Inside the top of a sheet-metal control box, 776 × 716 mm with 14 mm corners, this piece gives the lid and its foam gasket a firm seat, and 20 are needed a year. From the box's middle, M6 lid screws come down at x ±376 with y 0 and ±150, at (376, ±300), and at y ±346 with x −320, −160, 0 and 160; four posts with M6 screws stand at (−376, ±300) and (320, ±346) and press down with up to 525 N each. An electronics panel of 640 × 500 mm must pass through, and rain and spray must stay out.

The lid needs a flat, stiff seat, which the box's thin wall alone cannot give. I cut a one-piece frame from 8 mm 5052 aluminium and weld it inside the wall. With no corner joints, the gasket's face has no steps.

The frame is 24 mm wide, so every screw sits in the middle of it, 12 mm from either edge. That leaves an opening of 728 × 668 mm, ample for the panel. A post's load has a 12 mm lever to the wall: 525 × 12 = 6,300 N mm. Spread over 60 mm of frame, this gives about 10 MPa.

All 20 holes are 8.7 mm, for closed-end clinch nuts on the underside. Water that creeps down a screw then stops in the nut and does not reach the electronics.

The part in CadQuery (millimetres):

```python
"""Box rim."""

import cadquery as cq

CLINCH_M6 = (8.7, 11, 4)  # shank, body, height
BOX_L = 780
BOX_W = 720
BOX_T = 2
BOX_R = 16
RIM_T = 8
RIM_W = 24
BOX_LID_SCREWS = [(i * 376, j * 150) for i in (-1, 1) for j in (-1, 0, 1)] + [(376, j * 300) for j in (-1, 1)] + [(i * 160, j * 346) for i in range(-2, 2) for j in (-1, 1)]
POSTS = [(-376, -300), (-376, 300), (320, -346), (320, 346)]


def slab(l, w, r, t):
    return cq.Workplane("XY").box(l, w, t, centered=(True, True, False)).edges("|Z").fillet(r)


def box_inside():
    return slab(BOX_L - 2 * BOX_T, BOX_W - 2 * BOX_T, BOX_R - BOX_T, RIM_T)


def rim_opening():
    return slab(BOX_L - 2 * (BOX_T + RIM_W), BOX_W - 2 * (BOX_T + RIM_W), 20, RIM_T)


def make_box_rim():
    return (
        box_inside()
        .cut(rim_opening())
        .cut(cq.Workplane("XY").pushPoints(BOX_LID_SCREWS + POSTS).circle(CLINCH_M6[0] / 2).extrude(RIM_T))
    )


result = make_box_rim()
```
